- Job: stiffens a corner of a trolley's end plate, and holds down the side cover that people step on.
- Datum: x from the chassis middle, y inward from the end plate's outer face, z above the floor.
- End plate: 3 mm steel, inner faces at y = 3 and x = 383.5, inside corner radius 25.
- The chassis wall's outer face is at x = 203.
- The front end plate has M6 nuts on its inner face at x = 292 and 337, z = 210, each 11 across and 4 high.
- The cover, 3 mm sheet, rests at z = 224. M8 screws come down through it at x = 298 and 360, y = 26.
- Load: 1.5 kN from a foot at the cover's corner.
- Left and right corners, both ends: 240 a year.

The screws come from above and nobody can reach a nut below, so the shelf itself must take the thread. That sets its thickness: 8 mm of S235 gives M8 more than six turns.

It is a flat laser-cut plate, 172 long and 47 deep, with one corner rounded to 25 to nest in the end plate's bend. Welded along two edges, it ties the face to the leg and keeps the corner square. On the front plate the M6 nuts end 0.5 mm under the shelf, so the weld beneath it stops short of each nut. The screws sit near the middle of its depth.

With 1.5 kN on the free edge the shelf sees 1,500 x 47 / (172 x 8² / 6) = 38 MPa along the face. The face itself is only 3 mm thick and cannot take that moment alone: it would see 1,500 x 47 / (172 x 3² / 6) = 273 MPa, and S235 yields at 235. The leg stands on edge to the moment and takes it, while the shelf twists at 1,500 x 47 / (0.3 x 47 x 8²) = 78 MPa, against 135 in shear. So the shelf needs no rib, but the weld must run on round the bend and along the leg to the shelf's free edge.

The inner end stops 8 mm short of the chassis wall, because the end plate is a separate piece that has to slide on. The plate is the same on both faces, so turned over it fits the opposite corner, and one drawing covers all four.

The model, in CadQuery:

```python
"""Corner shelf."""

import cadquery as cq

SHEET = 3
SIDE = 386.5
CORNER_R = 25
TUB_IN = 200  # inner face of the chassis wall
TUB_OUT = TUB_IN + SHEET
SHELF_T, SHELF_DEPTH, SHELF_BOLT_IN, SHELF_BOLTS_X = 8, 50, 26, (298, 360)


def make_corner_shelf():
    """Stiffens a corner of an end plate and carries the side cover. z = 0 is the middle of its thickness, 220 above the floor"""
    x0, x1 = TUB_OUT + 8, SIDE - SHEET
    return (
        cq.Workplane("XY", origin=(x0, SHEET, 0))
        .box(x1 - x0, SHELF_DEPTH - SHEET, SHELF_T, centered=(False, False, True))
        .edges("|Z and (<X or >Y)")
        .fillet(2)
        .edges("|Z and >X and <Y")
        .fillet(CORNER_R)
        .faces(">Z")
        .workplane(origin=(0, 0, 0))
        .pushPoints([(x, SHELF_BOLT_IN) for x in SHELF_BOLTS_X])
        .hole(8)
    )


result = make_corner_shelf()
```
